Laboratory staff lead probes and hoses up to 22 mm thick through the side of a freezer, and this part lines that opening from the chamber at -86 °C to the room at 30 °C. From the wall's outer face, the chamber's inner face lies 111 mm inward, and both steel skins have 32.4 mm holes; outside, a threaded neck with a 32.2 mm bore stands 12 mm high, and a flat cap seal presses on its end. Inside, a silicone plug with a 24.8 mm stem, two 26.6 mm sealing beads and a 38 mm head lies against the chamber's face and takes about 55 N to pull; foam is poured round the passage, 70% ethanol is used for wiping, and 400 are made a year.

A plain polycarbonate tube, sawn to 123 mm, lines the whole passage. Its inner end is flush with the chamber's face, so the plug's head lies flat. Its outer end is flush with the neck, 12 mm out, so the cap's seal presses on both.

The 25.4 mm bore passes a 22 mm hose with 1.7 mm to spare all round. It clears the plug's stem by 0.3 mm and squeezes each bead by 0.6 mm a side, which seals and holds the plug. The 32 mm outside slides through the steel skins and leaves 0.1 mm round it in the neck for adhesive.

That gives a 3.3 mm wall to keep the rising foam out of the bore. In polycarbonate it leads only 0.2 x 298 x 10⁻⁶ x 116 / 0.111 = 0.06 W. The same tube in stainless steel would leak nearly 5 W and chill the neck.

The model, in OpenSCAD:

```openscad
// Wall sleeve.

$fn = 96;

CHEST = 1530;
CHAMBER_L = 1308;
WALL = (CHEST - CHAMBER_L) / 2;
PORT_BORE = 25.4;
SLEEVE_D = 32;
NECK_H = 12;

eps = 0.01;

translate([0, 0, -WALL])
    difference() {
        cylinder(d = SLEEVE_D, h = WALL + NECK_H);
        translate([0, 0, -eps])
            cylinder(d = PORT_BORE, h = WALL + NECK_H + 2 * eps);
    }
```
